A weatherproof box on an actuator holds its limit switches and terminals. We need its cover, 1,000 a year, taken off on site whenever the limits are set.

Datum: the middle of the joint. Seen square to the box's floor, the joint is 182 × 168 mm with 8 mm corners. It slants 13° across the 168 mm, rising toward the conduit side. A soft rubber gasket lies on it, 2 mm thick and 1.6 mm when squeezed, half of that above the joint plane. The box has M6 threads at ±84 and ±76 mm from the datum, square to the floor.

Leads and shafts inside rise up to 32.5 mm above the datum, also square to the floor. A warning plate, 77 × 51 × 0.46 mm, is glued outside, centred 25.5 mm to one side and 44 mm toward the conduits. Rain and washdown. The leads carry 115 V; the box is earthed, and the cover is painted.

A deep shell with a stiff rim suits casting, and at this quantity a gravity die in A356 pays. The top stays parallel to the box's floor, 40 mm above the datum, so the cover is deep on one side and shallow at the conduits. Walls are 4.5 mm with 2° of draft. That leaves at least 1 mm over the highest leads.

Only four screws press the gasket, so the rim must not bow much between them: it is a flange about 6.7 mm thick all round. I draw the shell's corners inward round each screw, with a 15 mm radius. The screws then stand outside the shell, and their holes don't open into the dry room. Their seats are milled parallel to the floor, 8 mm above the joint, and the 7 mm holes allow for a cast box. The gasket insulates the cover, so only the screws earth it: their seats must be kept free of paint.

The rim is milled on an angle plate. The warning plate lies in a 0.8 mm recess that protects its edges. A second recess, 108 × 25 mm, is cast beside it.

The model, in FreeCAD:

```python
"""Switch cover. x runs along the 182 mm side, y (h) toward the conduits, z (w) up from the box's floor and square to it.
The brief's datum, the middle of the joint, is at (110, 53, 96)."""

import math
import FreeCAD as App
import Part
from FreeCAD import Vector

DRAFT, STOCK = 2, 1.5  # of the die castings
GASKET_GAP = 1.6
BOX_S, BOX_H, BOX_LONG, BOX_HIGH, BOX_R, BOX_WALL = 110, 53, 182, 168, 8, 4.5
JOINT_W, SLANT, RIM_T = 96, 13, 7.5
LID_W, LID_TOP, LID_EDGE, SCALLOP_R, LID_SEAT, LID_SPOT_D = 136, (172, 157), 4, 15, 8, 15.875
LID_SCREWS = [(BOX_S + i * 84, BOX_H + j * 76) for i in (-1, 1) for j in (-1, 1)]
LID_HOLE = 7
LID_BOSS_R = 6.4
PANEL, PANEL_AT, PANEL_DEEP = (108, 25), (93, 14.5), 2
WARNING, WARNING_AT, WARNING_DEEP = (77, 51, 0.46), (84.5, 97), 0.8
tan, cos = (lambda a, f=f: f(math.radians(a)) for f in (math.tan, math.cos))


def level(z, at=(0, 0)):
    return App.Placement(Vector(at[0], at[1], z), App.Rotation())


def mid_arc(centre, start, end):
    """The middle point of the shorter arc from start to end."""
    way = (start - centre) + (end - centre)
    return centre + way * ((start - centre).Length / way.Length)


def closed_outline(corner, place):
    """Mirrors the arcs of the +x +y corner (start, middle, end, middle, end...) to all four corners and joins them."""
    corners = []
    for i, j in ((1, 1), (-1, 1), (-1, -1), (1, -1)):
        points = [Vector(i * p.x, j * p.y, 0) for p in corner]
        corners.append(points if i * j > 0 else points[::-1])
    edges = []
    for points, following in zip(corners, corners[1:] + corners[:1]):
        for k in range(0, len(points) - 1, 2):
            edges.append(Part.Arc(points[k], points[k + 1], points[k + 2]).toShape())
        edges.append(Part.LineSegment(points[-1], following[0]).toShape())
    wire = Part.Wire(edges)
    wire.Placement = place
    return wire


def rounded(x, y, r, place):
    centre = Vector(x / 2 - r, y / 2 - r, 0)
    start, end = centre + Vector(r, 0, 0), centre + Vector(0, r, 0)
    return closed_outline([start, mid_arc(centre, start, end), end], place)


def plate(z, x, y, r, at, depth, taper):
    """A rounded plate from height z downward, narrowing by the taper."""
    inset = depth * tan(taper)
    top = rounded(x, y, r, level(z, at))
    bottom = rounded(x - 2 * inset, y - 2 * inset, r - inset, level(z - depth, at))
    return Part.makeLoft([top, bottom], True, True)


BOX_AT = (BOX_S, BOX_H)


def joint(lift=0):
    """The slanted plane of the cover's gasket, lifted along w."""
    return App.Placement(Vector(BOX_S, BOX_H, JOINT_W + lift), App.Rotation(Vector(1, 0, 0), SLANT))


def joint_w(h):
    return JOINT_W + (h - BOX_H) * tan(SLANT)


def rim(lift, inset=0):
    return rounded(BOX_LONG - 2 * inset, (BOX_HIGH - 2 * inset) / cos(SLANT), BOX_R - inset, joint(lift))


def scalloped(w, long, high, r, blend):
    """The box's outline with its corners drawn in round the screws."""
    screw = Vector(LID_SCREWS[-1][0] - BOX_S, LID_SCREWS[-1][1] - BOX_H, 0)
    reach = r + blend
    # centres of the blends on the x side and on the y side of the scallop
    px = long / 2 - blend
    p = Vector(px, screw.y - math.sqrt(reach**2 - (px - screw.x) ** 2), 0)
    qy = high / 2 - blend
    q = Vector(screw.x - math.sqrt(reach**2 - (qy - screw.y) ** 2), qy, 0)
    start, end = p + Vector(blend, 0, 0), q + Vector(0, blend, 0)
    a = screw + (p - screw) * (r / reach)
    b = screw + (q - screw) * (r / reach)
    corner = [start, mid_arc(p, start, a), a, mid_arc(screw, a, b), b, mid_arc(q, b, end), end]
    return closed_outline(corner, level(w, BOX_AT))


def drafted_block(w, low, long, high, r, blend, edge):
    """A scalloped block that widens downward by the draft, with its top edges rounded."""
    grow = (w - low) * tan(DRAFT)
    top = scalloped(w, long, high, r, blend)
    bottom = scalloped(low, long + 2 * grow, high + 2 * grow, r - grow, blend + grow)
    block = Part.makeLoft([top, bottom], True, True)
    return block.makeFillet(edge, [e for e in block.Edges if e.BoundBox.ZMin > w - 0.01])


def switch_cover_casting():
    low, inner_w = joint_w(BOX_H - BOX_HIGH / 2) - 4, LID_W - BOX_WALL
    casting = drafted_block(LID_W, low, *LID_TOP, SCALLOP_R, 4.5, LID_EDGE)
    casting = casting.fuse(Part.makeLoft([rim(-STOCK - 0.5), rim(RIM_T, 0.35)], True, True)).removeSplitter()
    boss_r, boss_t = LID_BOSS_R + 0.2, LID_SEAT + 1
    for s, h in LID_SCREWS:
        boss = Part.makeCone(boss_r, boss_r - boss_t * tan(DRAFT), boss_t, Vector(s, h, joint_w(h)))
        casting = casting.fuse(boss).removeSplitter()
    room = drafted_block(inner_w, low, LID_TOP[0] - 2 * BOX_WALL, LID_TOP[1] - 2 * BOX_WALL, SCALLOP_R + BOX_WALL, 4, 2.5)
    casting = casting.cut(room)
    backing = plate(inner_w + 0.5, PANEL[0] + 9, PANEL[1] + 9, 6, PANEL_AT, PANEL_DEEP + 0.5, 45)
    casting = casting.fuse(backing).removeSplitter()
    casting = casting.cut(plate(LID_W, *PANEL, 2.5, PANEL_AT, PANEL_DEEP, 20))
    return casting.cut(plate(LID_W, WARNING[0] + 2.5, WARNING[1] + 2.5, 5, WARNING_AT, WARNING_DEEP, 30))


below = Part.makeBox(400, 400, 100, Vector(-200, -200, -100))
cover = switch_cover_casting().cut(below.transformed(joint(GASKET_GAP / 2).toMatrix()))
for s, h in LID_SCREWS:
    seat = joint_w(h) + LID_SEAT
    cover = cover.cut(Part.makeCylinder(LID_SPOT_D / 2, 4, Vector(s, h, seat)))
    cover = cover.cut(Part.makeCylinder(LID_HOLE / 2, LID_SEAT + 4, Vector(s, h, seat - LID_SEAT - 2)))

result = cover.removeSplitter()
Part.show(result)
```
